Air enters each soft finger of a robot hand through very soft rubber, which a hose fitting alone would tear or leak from. Design the metal piece that joins the two. It must seal 125 kPa and pass the hose's pull into a steel plate.

Datum: the plate's inner face, x = 0, with x pointing away from the finger; mm. The plate is stainless, 0.8 thick, with a 5.1 hole. The rubber will be cast through that hole into your part, round a wire that leaves a 1 mm bore for the air and the barb.

The fitting has an M3 × 0.5 thread 2.5 long. Ahead of it is a barb 5.5 long and 2.3 across its crest, which must end inside your part.

Behind the plate, optical parts leave a free radius of 3.15. Their connectors start at x = 5.8, with inner faces at y = ±3.2, closing to ±2.9 at x = 8.5. We need 25 a year.

Soft rubber seals only if it is squeezed and has nowhere to go. The ferrule is therefore a small steel cup: a room 5 mm across and 6 mm deep, with a 3.8 mm neck that keeps the cast rubber in. The barb displaces roughly a tenth of that rubber and presses it against the wall. At 5.5 mm long, it ends 0.5 mm inside the mouth.

The floor is 2.5 mm thick, for the full length of the M3 thread. The 2.3 mm barb passes through the tapped hole.

I turn it from 304 stainless bar. A 5 mm spigot, 0.8 mm long, enters the plate with 0.05 mm all round for silver solder, which takes the hose's pull. The shoulder behind it bears on the plate when the hose is pushed on.

The body is 6 mm across, which clears the optical parts by 0.15 mm and leaves a 0.5 mm wall. At full diameter its rear end would touch the connectors, so the last 1.7 mm is turned down to 5 mm.

The part in build123d (millimetres):

```python
"""Inlet ferrule. The origin lies on the brief's datum, but X points toward the finger: the brief's x = 8.5 is X = -8.5 here."""

from functools import cache
from build123d import *

ROOT_PLATE_T = 0.8
STUB_D, STUB_L = 5, 6
NECK_D, NECK_L, NECK_RAMP = 3.8, 1.2, 1.1  # the ferrule's lip keeps the stub in
FERRULE_D, FERRULE_FLOOR, FERRULE_EDGE = 6, 2.5, 0.2
FERRULE_L = STUB_L + FERRULE_FLOOR
SPIGOT_D = 5
SHOULDER = 0.8
INLET = 3


def across(sketch, x=0.0, frame=Location()):
    """A section, stood across X."""
    return frame * Pos(x, 0, 0) * Plane.YZ.location * sketch


def disc(diameter):
    with BuildSketch() as s:
        Circle(diameter / 2)
    return s.sketch


@cache
def stub():
    """The room in the ferrule, from its mouth."""
    neck, r = NECK_D / 2, STUB_D / 2
    with BuildPart() as room:
        with BuildSketch():
            Polygon((0, 0), (0, neck + FERRULE_EDGE), (-FERRULE_EDGE, neck), (-NECK_L, neck), (-NECK_L - NECK_RAMP, r), (-STUB_L, r), (-STUB_L, 0), align=None)
        revolve(axis=Axis.X)
    return room.part


@cache
def make_inlet_ferrule():
    """The inlet's clamp, and the barb's anchor. It shuts the stub in on all sides but the neck, through which the barb must drive a tenth of the rubber:
    that presses on the barb with about 200 kPa, and the digit's own pressure adds to it."""
    with BuildPart() as ferrule:
        extrude(across(disc(SPIGOT_D)), FERRULE_L, dir=(-1, 0, 0))
        extrude(across(disc(FERRULE_D), -ROOT_PLATE_T), STUB_L + SHOULDER - ROOT_PLATE_T, dir=(-1, 0, 0))
        rims = ferrule.edges().filter_by(GeomType.CIRCLE).sort_by(Axis.X)
        chamfer([rims[0], rims[-1]], FERRULE_EDGE)
        add(stub(), mode=Mode.SUBTRACT)
        with Locations(Plane.YZ):
            Hole(INLET / 2)
    return ferrule.part


result = make_inlet_ferrule()
```
